A 38 kg choke stands on a cabinet's plate, and this part carries its front half. It also presses the bottom yoke from the front.

Heights are from the cabinet's plate, x from the middle, and depth forward from the face that presses on the yoke's pack:
- three M10 bolts at height 33 mm, x = -100, 0 and 100, in tubes of 13 mm outside diameter, 12.5 kN each;
- M12 fixing screws with 24 mm washers at x = -87.5 and 87.5, depth 25.5 mm; the holes in the plate may be a few millimetres out in depth;
- three coil formers rest on the part at height 58 mm, on walls lying between depths 0.8 and 3 mm.

The yoke is 250 mm long and spans heights 8 to 58 mm. The cabinet allows 60 mm of depth. We build 2,000 units a year in a dry indoor cabinet.

An angle answers both jobs: an upright leg to clamp the yoke and a flat leg to take the screws. I make it from 3 mm S235, laser cut, bent once and zinc plated, since 2,000 a year doesn't pay for a press tool.

It is 250 mm long, like the yoke. The upright leg ends at 58 mm, so its 3 mm edge is the shelf on which the coil formers stand. Its 13.5 mm holes clear the bolt tubes.

The flat leg reaches 43 mm forward. Slots of 14 x 25 mm, long way front to rear, let an M12 screw sit about 6 mm either side of its place. The inside bend radius is 4 mm, so the bend ends 7 mm from the back face and the slots begin at 13 mm. They stay clear of the bend and don't distort, and a 24 mm washer lies flat over the whole travel, overhanging the front edge by 1 mm at most.

CAD program (build123d, mm):

```python
"""Front foot."""

from build123d import *

LIMB = 50  # width of a limb, height of a yoke
PITCH = 100
CORE_L = 2 * PITCH + LIMB
CORE_Z = 8
LIMB_X = (-PITCH, 0, PITCH)
WINDOW_Z = CORE_Z + LIMB
LOW_Z = CORE_Z + LIMB / 2
PLATE_T = 3
FOOT_W, FOOT_R = 43, 4
FIX_W, FIX_L = 14, 25  # slots for M12 fixing screws with ISO 7089 washers; M8 and M10 need ISO 7093
FIX_X, FIX_Y = 87.5, 25.5
BOLT_HOLE = 13.5

with BuildPart() as foot:
    with BuildSketch(Plane.YZ) as angle:
        Rectangle(FOOT_W, PLATE_T, align=(Align.MAX, Align.MIN))
        Rectangle(PLATE_T, WINDOW_Z, align=(Align.MAX, Align.MIN))
        fillet(angle.vertices().sort_by_distance((-PLATE_T, PLATE_T))[0], FOOT_R)
        fillet(angle.vertices().sort_by_distance((0, 0))[0], FOOT_R + PLATE_T)
    extrude(amount=CORE_L / 2, both=True)
    with BuildSketch(Plane.XZ):
        with Locations([(x, LOW_Z) for x in LIMB_X]):
            Circle(BOLT_HOLE / 2)
    extrude(amount=PLATE_T, mode=Mode.SUBTRACT)
    with BuildSketch():
        with Locations((-FIX_X, -FIX_Y), (FIX_X, -FIX_Y)):
            SlotOverall(FIX_L, FIX_W, rotation=90)
    extrude(amount=PLATE_T, mode=Mode.SUBTRACT)

result = foot.part
```
